Please design the cover and load deck of an indoor robot base, 500 a year. Datum: middle of the seam with the lower shell, x toward the castors, z up.

- Lower shell at the seam: 292 x 238, corners R18. Its lip, 1.2 thick and 2.5 high, stands 1.8 inside the outer face, with a 14 mm gap at (30, -119).
- M4 threads 4 below the seam: (±61, ±109) and (±136, ±49.5).
- Payload: 45 kg, centre 100 above the deck, on four or more M5 screws, with 1 g jolts lengthwise. Some customers lay in two rails, 20 x 10 x 250, 148 apart, below deck level.
- Payload sockets face up at (-83, ±12), 16 above the seam. Their 40 mm plugs must stay under the deck.
- A 16 mm stop button goes in the +y wall at x 82, z 28.
- The battery and its strap reach z 32.3 between x -67 and 1, y ±71.
- Deck at most 84 above the seam.

Channels, ribs, screw wells and bosses in one piece call for a moulding: PC-ABS, 3 mm walls, 3° of draft. The deck stands 58 above the seam, since the plugs reach 16 + 40 = 56. A 76 x 90 opening gives access to them.

Two channels, 24 wide and 11 deep, take the rails. Their floors hold eight M5 brass inserts on an 80 x 148 pattern. With the load on the middle four, a 1 g jolt lifts one by 441 x 111 / 80 / 2 - 110 = 196 N. The insert's wall, π x 6 x 8 = 151 mm², holds 1.2 kN at a cautious 8 MPa. The bosses are closed below and end 3.7 mm above the battery's strap. The two rows of inserts are 148 apart, like the rails: at a rounder 150, a rail drilled on its middle line and bolted down would sit 1 mm out of line with its notches in the end walls.

Ribs 2 mm thick carry the load to the side walls; three of them, clear of the battery, are 12 mm deeper. A rebate takes the lip with 0.5 mm of play each side, and a lug in it enters the lip's gap, so the cover fits one way round only.

The model, in FreeCAD:

```python
"""Upper shell. z runs up from the floor: the brief's datum, the middle of the seam, lies at z = 136."""

import math
import FreeCAD as App
import Part
from FreeCAD import Vector

BODY_L, BODY_W, CORNER_R = 292, 238, 18  # at the seam
SEAM_Z = 136
DECK_Z = 194
WALL, DRAFT = 3, 3
RIB_DRAFT = 0.6
ROOT_R = WALL / 2  # inside, where the channels meet the deck and the end walls; the insert bosses' roots have half of it
LIP_T, LIP_H, LIP_PLAY = 1.2, 2.5, 0.5  # the play on each side takes up the two mouldings' unequal shrinkage
SEAM_KEY_X, SEAM_KEY_L = 30, 12  # a lug in the rebate enters a gap in the lip, so that the shells close one way round only
SIDE_SCREW_X, END_SCREW_Y, SCREW_INSET = 61, 49.5, 10
M4_CLEAR = 4.5
DECK_EDGE_R = 5
CHANNEL_Y, CHANNEL_L, CHANNEL_W, CHANNEL_DEPTH, CHANNEL_DRAFT, CHANNEL_FLOOR_R = 74, 265, 24, 11, 1.5, 1
NOTCH_NECK, NOTCH_W, NOTCH_FLOOR_W = 6.5, 11, 4.5  # the T-slot of a payload rail, continued through the end wall
NOTCH_LIP, NOTCH_SIDE, NOTCH_DEPTH = 2, 3.7, 7
RAIL_HOLE_PITCH, RAIL_HOLE_DROP = 16, 7.8
INSERT_COUNT, INSERT_PITCH_X = 4, 80  # a row flush in each channel's floor, on its middle line; the payload's feet, or its rails, are bolted down onto them
INSERT_D = 6
INSERT_HOLE_DEPTH = 9
INSERT_BOSS_D = 12  # closed below, so that no payload screw reaches the leads or the battery
WINDOW_X, WINDOW_L, WINDOW_W, WINDOW_R = -70, 76, 90, 8
WELL_D = 9.5
WELL_FLOOR, WELL_BOSS_D, WELL_WEB = 4, 12.6, 6
RIB_T, RIB_Z, DEEP_RIB_Z, END_POCKET = 2, 172, 160, (4.6, 8, 4)
WINDOW_RIBS_X = (-118, -28)  # before and behind the window
CROSS_RIBS_X, DEEP_RIBS_X = (*WINDOW_RIBS_X, -12, 102), (4, 12, SIDE_SCREW_X)  # the deep ones carry a compact payload to the side walls
STOP_X, STOP_Z = 82, 164  # the stop button, in the far side wall, away from the tyre and out of the robot's path
STOP_HOLE_D = 16.2


def tan(degrees):
    return math.tan(math.radians(degrees))


def placed(x, y, z, angle):
    return App.Placement(Vector(x, y, z), App.Rotation(Vector(0, 0, 1), angle))


# each screw's x axis points to the nearest wall
SHELL_SCREWS = [placed(sx * SIDE_SCREW_X, sy * (BODY_W / 2 - SCREW_INSET), 0, 90 * sy) for sy in (-1, 1) for sx in (-1, 1)]
SHELL_SCREWS += [placed(sx * (BODY_L / 2 - SCREW_INSET), sy * END_SCREW_Y, 0, 90 - 90 * sx) for sx in (-1, 1) for sy in (-1, 1)]
INSERT_Z = DECK_Z - CHANNEL_DEPTH
PAYLOAD_INSERTS = [Vector((i - (INSERT_COUNT - 1) / 2) * INSERT_PITCH_X, side * CHANNEL_Y, INSERT_Z)
                   for i in range(INSERT_COUNT) for side in (-1, 1)]


def rectangle(x, y, z, length, width, radius=0):
    """A level wire centred on x, y."""
    a, b = length / 2 - radius, width / 2 - radius
    centres = [Vector(x + a, y + b, z), Vector(x - a, y + b, z), Vector(x - a, y - b, z), Vector(x + a, y - b, z)]
    if not radius:
        return Part.makePolygon(centres + centres[:1])
    arcs = []
    for i, centre in enumerate(centres):
        angles = [math.radians(90 * i + turn) for turn in (0, 45, 90)]
        arcs.append([centre + Vector(radius * math.cos(t), radius * math.sin(t), 0) for t in angles])
    edges = []
    for i, arc in enumerate(arcs):
        edges.append(Part.Arc(*arc).toShape())
        edges.append(Part.LineSegment(arc[2], arcs[(i + 1) % 4][0]).toShape())
    return Part.Wire(edges)


def tapered_block(x, y, z, length, width, amount, taper, radius=0):
    """It starts at z and narrows along its way up, or down if the amount is negative."""
    inset = abs(amount) * tan(taper)
    start = rectangle(x, y, z, length, width, radius)
    end = rectangle(x, y, z + amount, length - 2 * inset, width - 2 * inset, radius - inset if radius else 0)
    return Part.makeLoft([start, end], True, True)


def rounded_profile(corner, radius, draft, side, points):
    """A face in the XZ plane with a rounded corner between a level line and a drafted wall; the points lead from the one to the other."""
    x, z = corner
    centre_x = x - side * radius * tan(45 - draft / 2)
    angles = [math.radians(a) for a in (draft, 45 + draft / 2, 90)]
    arc = [Vector(centre_x + side * radius * math.cos(a), 0, z - radius + radius * math.sin(a)) for a in angles]
    outline = Part.makePolygon([arc[2]] + [Vector(px, 0, pz) for px, pz in points] + [arc[0]])
    return Part.Face(Part.Wire(outline.Edges + [Part.Arc(*arc).toShape()]))


def seam_outline(inset=0):
    return rectangle(0, 0, SEAM_Z, BODY_L - 2 * inset, BODY_W - 2 * inset, CORNER_R - inset)


def seam_band(outer, inner, key_gap, amount):
    up = Vector(0, 0, amount)
    band = Part.Face(seam_outline(outer)).extrude(up)
    band = band.cut(Part.Face(seam_outline(inner)).extrude(up))
    key = Part.makeBox(key_gap, 4 * WALL, amount, Vector(SEAM_KEY_X - key_gap / 2, -BODY_W / 2 - 2 * WALL, SEAM_Z))
    return band.cut(key)


def upper_body(inset=0):
    """The upper shell as a solid with its two rail channels, or the same shape so far inside it."""
    depth = CHANNEL_DEPTH + inset
    channels = []
    for y in (-CHANNEL_Y, CHANNEL_Y):
        channel = tapered_block(0, y, DECK_Z, CHANNEL_L + 2 * inset, CHANNEL_W + 2 * inset, -depth, CHANNEL_DRAFT)
        floor_edges = [e for e in channel.Edges if e.CenterOfMass.z < DECK_Z - depth + 0.01 and e.Length > CHANNEL_L / 2]
        channel = channel.makeFillet(CHANNEL_FLOOR_R + inset, floor_edges)
        if inset:  # the blocks that join the channels to the end walls
            block = tapered_block(0, y, DECK_Z, BODY_L, CHANNEL_W + inset / 2, -depth, CHANNEL_DRAFT)
            channel = channel.fuse(block).removeSplitter()
        channels.append(channel)

    # a core, with the drafted wall and its rounded deck edge led around it
    height = DECK_Z - SEAM_Z - inset
    r = CORNER_R - inset
    wall = rounded_profile((r - height * tan(DRAFT), height), max(DECK_EDGE_R - inset, 1.5), DRAFT, 1,
                           [(0, height), (0, 0), (r, 0)])
    length, width = BODY_L - 2 * CORNER_R, BODY_W - 2 * CORNER_R
    core = Part.makeBox(length, width, height, Vector(-length / 2, -width / 2, SEAM_Z))
    pieces = []
    for angle, sx, sy, run in ((0, 1, 1, width), (90, -1, 1, length), (180, -1, -1, width), (270, 1, -1, length)):
        place = placed(sx * length / 2, sy * width / 2, SEAM_Z, angle)
        profile = wall.transformed(place.toMatrix())
        pieces.append(profile.revolve(place.Base, Vector(0, 0, 1), 90))
        pieces.append(profile.extrude(place.Rotation.multVec(Vector(0, -run, 0))))
    body = core.multiFuse(pieces).removeSplitter()

    body = body.cut(channels)
    if inset:
        def outside(p):
            return p.z > DECK_Z - inset - 0.01 or abs(p.x) > BODY_L / 2 - 8

        # where the channels meet the deck and the end walls
        roots = [e for e in body.Edges
                 if abs(abs(e.CenterOfMass.y) - CHANNEL_Y) < CHANNEL_W / 2 + inset
                 and all(outside(p) for p in [e.CenterOfMass] + [v.Point for v in e.Vertexes])]
        body = body.makeFillet(ROOT_R, roots)
    return body


def rail_end_cores():
    """The T-slot notch and two screw holes at the +x end of each channel."""
    half = [(NOTCH_NECK / 2, 2), (NOTCH_NECK / 2, -NOTCH_LIP), (NOTCH_W / 2, -NOTCH_LIP), (NOTCH_W / 2, -NOTCH_SIDE), (NOTCH_FLOOR_W / 2, -NOTCH_DEPTH)]
    length = (BODY_L - CHANNEL_L) / 2 + 1
    inset = length * tan(RIB_DRAFT)
    cores = []
    for side in (-1, 1):
        origin = Vector(BODY_L / 2, side * CHANNEL_Y, DECK_Z)
        start = [origin + Vector(0, y, z) for y, z in [(-y, z) for y, z in half] + half[::-1]]
        end = []
        for i, p in enumerate(start):
            a = p - start[i - 1]
            b = start[(i + 1) % len(start)] - p
            n1 = Vector(0, -a.z / a.Length, a.y / a.Length)
            n2 = Vector(0, -b.z / b.Length, b.y / b.Length)
            end.append(p + (n1 + n2) * (inset / (1 + n1.dot(n2))) + Vector(-length, 0, 0))
        cores.append(Part.makeLoft([Part.makePolygon(start + start[:1]), Part.makePolygon(end + end[:1])], True, True))
        r = M4_CLEAR / 2 + 0.1
        for y in (-RAIL_HOLE_PITCH / 2, RAIL_HOLE_PITCH / 2):
            cores.append(Part.makeCone(r, r - inset, length, origin + Vector(0, y, -RAIL_HOLE_DROP), Vector(-1, 0, 0)))
    return cores


def rail_end_pockets():
    """The blocks at the channels' ends are cored out from below."""
    length, width, depth = END_POCKET
    x = (CHANNEL_L + 2 * WALL + length) / 2
    z = DECK_Z - CHANNEL_DEPTH - WALL - ROOT_R
    return [tapered_block(sx * x, sy * CHANNEL_Y, z, length, width, depth + ROOT_R, DRAFT, 1) for sx in (-1, 1) for sy in (-1, 1)]


def deck_openings():
    """The window for the payload's leads, the eight screw wells, and the blind holes for the payload's inserts."""
    well = DECK_Z - SEAM_Z - WELL_FLOOR
    openings = [tapered_block(WINDOW_X, 0, DECK_Z, WINDOW_L, WINDOW_W, -WALL, DRAFT, WINDOW_R)]
    for place in SHELL_SCREWS:
        openings.append(Part.makeCone(WELL_D / 2 - well * tan(RIB_DRAFT), WELL_D / 2, well, place.Base + Vector(0, 0, DECK_Z - well)))
    for place in PAYLOAD_INSERTS:
        openings.append(Part.makeCylinder(INSERT_D / 2, INSERT_HOLE_DEPTH, place - Vector(0, 0, INSERT_HOLE_DEPTH)))
    return openings


def insert_boss():
    """It hangs under a channel's floor, whose top is z = 0, down to the ribs' edge."""
    r, depth = INSERT_BOSS_D / 2, INSERT_Z - RIB_Z
    root = (r + (depth - WALL) * tan(RIB_DRAFT), -WALL)
    outline = rounded_profile(root, ROOT_R / 2, RIB_DRAFT, -1,
                              [(r + WALL, -WALL), (r + WALL, 0), (0, 0), (0, -depth), (r, -depth)])
    return outline.revolve(Vector(0, 0, 0), Vector(0, 0, 1), 360)


def stop_hole_core():
    return Part.makeCylinder(STOP_HOLE_D / 2, 2 * WALL, Vector(STOP_X, BODY_W / 2, STOP_Z), Vector(0, -1, 0))


height = DECK_Z - SEAM_Z
ribs = []  # screw tubes with their webs, and the ribs and insert bosses under the deck
for place in SHELL_SCREWS:
    web = tapered_block(SCREW_INSET / 2, 0, SEAM_Z, SCREW_INSET, WELL_WEB, height, -DRAFT)
    ribs.append(web.transformed(place.toMatrix()))
    ribs.append(Part.makeCone(WELL_BOSS_D / 2, WELL_BOSS_D / 2 + height * tan(RIB_DRAFT), height, place.Base + Vector(0, 0, SEAM_Z)))
for places, edge_z in ((CROSS_RIBS_X, RIB_Z), (DEEP_RIBS_X, DEEP_RIB_Z)):
    for x in places:
        ribs.append(tapered_block(x, 0, DECK_Z, RIB_T, BODY_W, edge_z - DECK_Z, RIB_DRAFT))
rib_l = (CHANNEL_L + WALL) / 2 - WINDOW_RIBS_X[1]
for y in (-CHANNEL_Y, CHANNEL_Y):
    ribs.append(tapered_block(WINDOW_RIBS_X[1] + rib_l / 2, y, DECK_Z, rib_l, RIB_T, RIB_Z - DECK_Z, RIB_DRAFT))
for place in PAYLOAD_INSERTS:
    ribs.append(insert_boss().translated(place))
ribs = ribs[0].multiFuse(ribs[1:]).removeSplitter()

room = upper_body(WALL).cut(ribs).removeSplitter()

shell = upper_body().cut(room)
shell = shell.cut(seam_band(WALL - LIP_T - LIP_PLAY, WALL + LIP_PLAY, SEAM_KEY_L, LIP_H + LIP_PLAY))  # rebate
shell = shell.cut(deck_openings())
shell = shell.cut(stop_hole_core())
shell = shell.cut(rail_end_pockets())
shell = shell.cut([Part.makeCylinder(M4_CLEAR / 2, height, place.Base + Vector(0, 0, SEAM_Z)) for place in SHELL_SCREWS])
for angle in (0, 180):
    turn = placed(0, 0, 0, angle).toMatrix()
    shell = shell.cut([core.transformed(turn) for core in rail_end_cores()])

result = shell.removeSplitter()
Part.show(result)
```
